The hood of a laboratory instrument swings through 96 degrees on a 5.96 mm steel rod that is fixed to it and turns in plastic bushes in two steel cheeks. Measured from the middle, the cheeks' outer faces stand at 35 mm and the hood's inner faces at 48, and each bush ends flush with its cheek's outer face, in an 8 mm hole. Something on the rod, one on each side, must keep the hood centred against a sideways push of the hand without making it stiff to swing; it stands in view, in air with acid vapour, and 800 are needed a year.

Each gap is 13 mm wide, and a plain sleeve on the rod fills it. At 12.8 mm long it leaves 0.2 of play on each side, so the hood can't bind, yet can't wander to be seen either.

The outside is 10 mm. That is wider than the bush's 8 mm hole, so a sideways push lands on the steel cheek as well and doesn't drive the bush out of its seat. A bore of 6.2 slips over the rod with 0.24 to spare.

Stainless 303 needs no coat in this air and matches the bright rod. The sleeve is drilled, turned and parted from bar, and both outer edges have a 0.3 chamfer, so they don't scratch the faces that they rub on.

The part in CadQuery (millimetres):

```python
"""Hood spacer: z = 0 lies on the hood's inner face, and z runs along the rod toward the cheek."""

import cadquery as cq

BRACKET_W = 70
HOOD_T = 2
HOOD_W = 100
SPACER_D = 10

SPACER_L = (HOOD_W - BRACKET_W) / 2 - HOOD_T - 0.2

result = (
    cq.Workplane("XY")
    .circle(SPACER_D / 2)
    .extrude(SPACER_L)
    .faces("<Z or >Z")
    .edges()
    .chamfer(0.3)
    .cut(cq.Workplane("XY").circle(3.1).extrude(SPACER_L))
)
```
